Sheets of this shape, 996,000 a year, stack into the ring that closes the magnetic circuit round the teeth of a servo motor's stator, where the flux alternates at 235 Hz. Measured from the motor's axis, twelve teeth at 30 degrees end in shoulders at 46.77 mm and in dovetails that are 5.91 mm wide there and 7.41 mm wide at 48.77 mm; the teeth already carry their coils, so the finished ring has to slide over them lengthwise without force. Outside, it is held in a warmed aluminium housing with a 106 mm bore, which loosens when hot, and 5 mm pins standing 1.5 mm into that bore, in line with one tooth, must then take the 29 Nm peak torque.

At 235 Hz the ring has to be laminated, so I stamp it from 0.5 mm M400-50A with bonding varnish on both sides. The varnish insulates the sheets and, once baked, makes the stack one piece that can be pushed over the teeth.

The sockets are 6 mm wide at the mouth, 7.5 mm at the root and 2 mm deep. That leaves about 0.03 mm all round the dovetails: enough to slide, and thin enough to keep the magnetic joint short. Epoxy fills it. Between teeth the ring is 4.6 mm thick at its thinnest.

The outside is 106.1 mm, for 0.1 mm of shrink in the housing. For the hot case, a notch 5.1 mm wide takes the pins with 0.1 mm of side play and clears their ends by 0.2 mm. It leaves 2.5 mm of steel behind the socket there.

The model, in build123d:

```python
"""Yoke lamination."""

from math import cos, radians, sin, tan
from build123d import *

STATOR_D = 106
STATOR_PIN_D = 5
STATOR_PIN_PROUD = 1.5
SHEET = 0.5
TEETH = 12
SHRINK = 0.1  # on the diameter, with retaining compound; the two stator pins carry the torque at any heat
YOKE_NOTCH_W, YOKE_NOTCH_DEPTH = STATOR_PIN_D + 0.1, STATOR_PIN_PROUD + 0.2
YOKE_FLAT = 46.8
DOVETAIL_NECK, DOVETAIL_W, DOVETAIL_H = 6, 7.5, 2
HALF_PITCH = 180 / TEETH
FROM_LEFT = (Align.MIN, Align.CENTER)


def polar(r, angle):
    return r * cos(radians(angle)), r * sin(radians(angle))


def turned(point, angle):
    c, s = polar(1, angle)
    return point[0] * c - point[1] * s, point[0] * s + point[1] * c


DOVETAIL = [(YOKE_FLAT + DOVETAIL_H, DOVETAIL_W / 2), (YOKE_FLAT, DOVETAIL_NECK / 2)]


def yoke_corners(relief=0):
    (top, wide), (foot, neck) = DOVETAIL
    socket = [(top + relief, wide + relief), (foot + relief, neck + relief)]
    tooth = [(x, -y) for x, y in reversed(socket)] + socket + [(foot + relief, (foot + relief) * tan(radians(HALF_PITCH)))]
    return [turned(point, 2 * HALF_PITCH * k) for k in range(TEETH) for point in tooth]


YOKE_NOTCH_ROOT = STATOR_D / 2 - YOKE_NOTCH_DEPTH
relief = 0

with BuildPart() as lamination:
    with BuildSketch():
        Circle((STATOR_D + SHRINK) / 2)
        Polygon(*yoke_corners(relief), align=None, mode=Mode.SUBTRACT)
        with Locations((YOKE_NOTCH_ROOT, 0)):
            Rectangle(2 * YOKE_NOTCH_DEPTH, YOKE_NOTCH_W, align=FROM_LEFT, mode=Mode.SUBTRACT)
    extrude(amount=SHEET)

result = lamination.part
```
